- Two of these catch a robot's upper arm when it swings too far forward. They share the blow.
- Datum: the corner where a level ledge meets an upright wall on the shoulder casting.
- Wall: one M4 thread, 8 mm above the ledge, on the part's centreline.
- Sideways: 14 mm free on one side of the centreline and 16 mm on the other.
- The arm's underside touches first 34 mm above the ledge at the wall, and falls by 6.5 mm over the next 22 mm outward.
- After contact the arm can squeeze the part by about 12 mm, averaged over its top, before metal meets metal.
- Energy: 128 J for the pair, 64 J each, in a runaway.
- Oil mist and splashes; replaceable from the front.
- 600 a year.

Each pad must take 64 J within about 12 mm. TPU of 55 Shore D takes about 6 J/cm³ when squeezed by 40%, so at least 10.7 cm³ is needed.

A block 22 × 22 mm, 34 mm high at the back and 27.5 mm at the front, holds about 13.7 cm³ after its hole. That is good for 82 J at 40% of its mean height, or 12.3 mm; 64 J needs less.

The top is mitred to the arm's slope, so the whole face lands at once. The pad stands on the ledge, which takes the blow; the screw only keeps it in place.

The screw hole is 5 mm for an M4, so that the pad finds the ledge before the screw is tightened. A 9 mm counterbore, 14 mm deep, sinks the head and leaves an 8 mm seat.

The shape is a bar cut to length with one mitred end, so it is sawn and drilled, with no mould.

The part in CadQuery (millimetres):

```python
"""Stop pad."""

import cadquery as cq

WIDTH, THICK, HEIGHT, SLOPE = 22, 22, 34, 6.5
PAD_R = 2
PAD_SCREW_Z = 8
SCREW_HEAD = 9
PAD_SEAT, PAD_HOLE = 8, 5  # the hole is wide, so that the pad finds its ledge before the screw is tightened


def make_stop_pad(width, thick, height, slope):
    """It stands on y = 0 with its back on z = 0; the arm lands on its sloping top."""
    return (
        cq.Workplane("YZ")
        .polyline([(0, 0), (height, 0), (height - slope, thick), (0, thick)])
        .close()
        .extrude(width / 2, both=True)
        .edges("|Y")
        .fillet(PAD_R)
        .copyWorkplane(cq.Workplane("XY", origin=(0, PAD_SCREW_Z, thick)))
        .cboreHole(PAD_HOLE, SCREW_HEAD, thick - PAD_SEAT)
    )


result = make_stop_pad(WIDTH, THICK, HEIGHT, SLOPE)
```
